A track pod's outer wall carries a robot's two outboard flippers and their gear trains, at up to 100 Nm each, in grit; twenty are needed yearly. From midway between the pivots, as x/y in mm, it takes a Ø46 axle spigot at 249.5/0 with six M5 on radius 30 from 30°; a Ø12 idler pin at 157.5/0; a Ø48 gearbox spigot at 116.5/0 with M4 at 116.5/33, 104.5/-54 and 128.5/-54; and cover screws, M4, on radius 75.5 round the pivot (0°, ±110°) and 35.5 round the gearbox (±120°), all repeated half a turn round. It also takes Ø10 spacer spigots at ±159/±40, M4 at ±13/-15, ±54/-25, ±55/-70 and ±165/-70, and a belt tensioner whose M5 clamps at 0/28 and 0/67 and Ø16 pin at 0/89.3 travel 12 down and 16 up; gears turn 3 mm outside, and belt teeth run at y ±82.

The gear centres decide how this wall is made. Pivot, idler and gearbox sit 92 and 41 mm apart, and an error there goes straight into the tooth mesh. I laser-cut the plate from 6061-T6 and finish the seats of each gear train in one set-up.

It is 5 mm thick. An M5 countersink is 2.9 mm deep and still leaves 2.1 mm of straight hole under the head. The axle screws must be sunk, since a gear turns only 3 mm away; the gearbox screws are sunk too.

The ends have an 80 mm radius, which keeps the outline inside the belt's teeth. Two vertical slots give the tensioner's clamps their full 28 mm of travel. The roller pin rises past the plate's edge, so it gets a 16.4 mm notch that is open at the top; the upper clamp slot runs into it. Drive features repeat by half a turn, so one gearbox design fits both ends, and the plate can go on either side of the robot.

The part in build123d (millimetres):

```python
"""Pod side."""

import math
from functools import cache
from build123d import *

def polar(radius, angle, centre=(0, 0)):
    return (centre[0] + radius * math.cos(math.radians(angle)), centre[1] + radius * math.sin(math.radians(angle)))


def ring(radius, count, first=0):
    return [polar(radius, first + 360 * k / count) for k in range(count)]


def corners(x, y, centre=(0, 0)):
    return [(centre[0] + i * x, centre[1] + j * y) for i in (-1, 1) for j in (-1, 1)]


def shifted(points, by):
    return [(x + by[0], y + by[1]) for x, y in points]


CLEAR = {3: 3.4, 4: 4.5, 5: 5.5, 6: 6.6, 8: 9}  # ISO 273
WHEELBASE = 499  # a main belt of 154 teeth is 2 mm longer than the way round both pulleys
SIDE_R = 80  # the round ends of hull sides and pod sides
POD_SIDE_T = 5
SPACER_SEAT = 10  # bored in both plates, which the spigots keep in line
POD_SPACERS = corners(159, 40)
RUNNER_X, RUNNER_Z = (-165, -55, 55, 165), 70
STUB_SEAT = 46
STUB_SCREWS = ring(30, 6, 30)
MODULE = 2
FLIPPER_PINION_TEETH, IDLER_TEETH, FLIPPER_TEETH = 17, 24, 68
IDLER_X = -MODULE * (FLIPPER_TEETH + IDLER_TEETH) / 2
LOBE_X = IDLER_X - MODULE * (IDLER_TEETH + FLIPPER_PINION_TEETH) / 2
IDLER_SEAT = 12
HOUSING_SPIGOT = 48
HOUSING_SCREWS = [(0, 33), (-12, -54), (12, -54)]
COVER_R = 80
LOBE_R = 40
COVER_SCREWS = [polar(COVER_R - 4.5, angle) for angle in (-110, 0, 110)] + [polar(LOBE_R - 4.5, angle, (LOBE_X, 0)) for angle in (-120, 120)]
SLIDER_DOWN = 12
SLIDER_UP = 16
SLIDER_CLAMPS, ROLLER_AT = [(0, 28), (0, 67)], (0, 89.3)
BLOCK_SCREWS = [(-13, -15), (13, -15)]
ROLLER_PIN = [(16, 18.8), (9.9, 53.5)]
SKIRT_SCREWS = [(-54, -25), (54, -25)]


def at_both_ends(points):
    """Points round one pivot of a pod, and their like round the other."""
    return [(way * (WHEELBASE / 2 + x), way * y) for way in (1, -1) for x, y in points]


HANGING = (Align.CENTER, Align.CENTER, Align.MAX)
CENTRE = [(0, 0)]


def top(z):
    return Plane.XY.offset(z)


def drill(face, points, d, depth):
    with Locations(face), Locations(*points):
        Cylinder(d / 2, depth, align=HANGING, mode=Mode.SUBTRACT)


def sink(face, points, d, mouth):
    with Locations(face), Locations(*points):
        Cone(d / 2, mouth / 2, (mouth - d) / 2, align=HANGING, mode=Mode.SUBTRACT)


def countersink(face, points, d, depth):
    """For an ISO 10642 screw."""
    drill(face, points, CLEAR[d], depth)
    sink(face, points, CLEAR[d], 2.24 * d)


@cache
def make_pod_side():
    """Outer plate of a pod; it carries both stub axles and both flipper drives."""
    face = top(POD_SIDE_T)
    with BuildPart() as side:
        with BuildSketch():
            SlotCenterToCenter(WHEELBASE, 2 * SIDE_R)
            for (x, y), width in zip([*SLIDER_CLAMPS, ROLLER_AT], (CLEAR[5], CLEAR[5], ROLLER_PIN[0][0] + 0.4)):
                with Locations((x, y + (SLIDER_UP - SLIDER_DOWN) / 2)):
                    SlotCenterToCenter(SLIDER_UP + SLIDER_DOWN, width, rotation=90, mode=Mode.SUBTRACT)
        extrude(amount=POD_SIDE_T)
        drill(face, at_both_ends(CENTRE), STUB_SEAT, POD_SIDE_T)
        drill(face, at_both_ends([(IDLER_X, 0)]), IDLER_SEAT, POD_SIDE_T)
        drill(face, at_both_ends([(LOBE_X, 0)]), HOUSING_SPIGOT, POD_SIDE_T)
        countersink(face, at_both_ends(STUB_SCREWS), 5, POD_SIDE_T)
        drill(face, POD_SPACERS, SPACER_SEAT, POD_SIDE_T)
        countersink(face, at_both_ends(shifted(HOUSING_SCREWS, (LOBE_X, 0))), 4, POD_SIDE_T)
        drill(face, at_both_ends(COVER_SCREWS) + BLOCK_SCREWS + SKIRT_SCREWS + [(x, -RUNNER_Z) for x in RUNNER_X], 4, POD_SIDE_T)
    return side.part


result = make_pod_side()
```
